A dispensing nozzle has to be rinsed in a small cup that a pump fills from below at up to 0.3 bar. Each machine has two cups, so we need 600 a year.

Take the floor of the drain trough as zero. The trough is 7.5 mm wide and 4 mm deep. Under its floor come 6 mm of metal with an M4 thread right through, then a 2 mm plate with a 4.5 mm hole, then open space where a 3 × 2 mm silicone hose is pushed on by hand.

The nozzle comes straight down and can stop at any height above 3.8 mm. Its end is 0.7 mm across, widening to 1.6 mm at 3 mm up, and the holder above it starts 4.3 mm over the end. The cup is flushed over its brim, and the overflow must reach the trough. The liquids are water and ethanol.

One turned piece does it all: cup, threaded stem and hose barb on a single axis. PVDF stands ethanol and cuts cleanly.

The brim is at 9 mm and the cup is 4 mm wide and 3 mm deep, so the nozzle can dip in 2.2 mm and stop 0.8 mm above the cup's floor, with its holder still 2.1 mm over the brim and more than 1 mm of room all round. The cup's outside is 6.5 mm, nearly the trough's width, so I keep it above the trough's edge: up to 4.3 mm the body is only 5 mm thick. Overflow runs down past it with 1.25 mm free on each side.

The 5 mm shoulder seats on the trough floor, with a thread relief beneath it. Below the M4 thread the stem thins to 2.2 mm and ends in a 2.7 mm barb at -13 mm, 5 mm clear of the lower plate. A 1.2 mm bore feeds the cup. That leaves 0.5 mm of wall at the barb's neck, so the hose must be pushed on straight.

CAD program (OpenSCAD, mm):

```openscad
// Wash port.

$fn = 96;

TROUGH_H = 4;
PORT_D = 6.5;
PORT_H = 9;
PORT_THREAD = [-5.5, -1.5];
PORT_TIP = -13;

low = PORT_THREAD[0];
high = PORT_THREAD[1];
r = PORT_D / 2;
neck = TROUGH_H + 0.3;
eps = 0.01;

module port() {
    difference() {
        rotate_extrude()
            polygon([
                [0, PORT_TIP], [0.95, PORT_TIP], [1.35, PORT_TIP + 2],
                [1.35, PORT_TIP + 2.3], [1.1, PORT_TIP + 2.3],
                [1.1, low], [1.6, low], [2, low + 0.4],
                [2, high], [1.5, high], [1.5, 0], [2.5, 0],
                [2.5, neck], [r, neck], [r, PORT_H - 0.7],
                [r - 0.7, PORT_H], [0, PORT_H]
            ]);
        translate([0, 0, PORT_TIP - eps])
            cylinder(r = 0.6, h = PORT_H - PORT_TIP + 2 * eps);
        translate([0, 0, PORT_H - 3])
            cylinder(r = 2, h = 3 + eps);
    }
}

port();
```
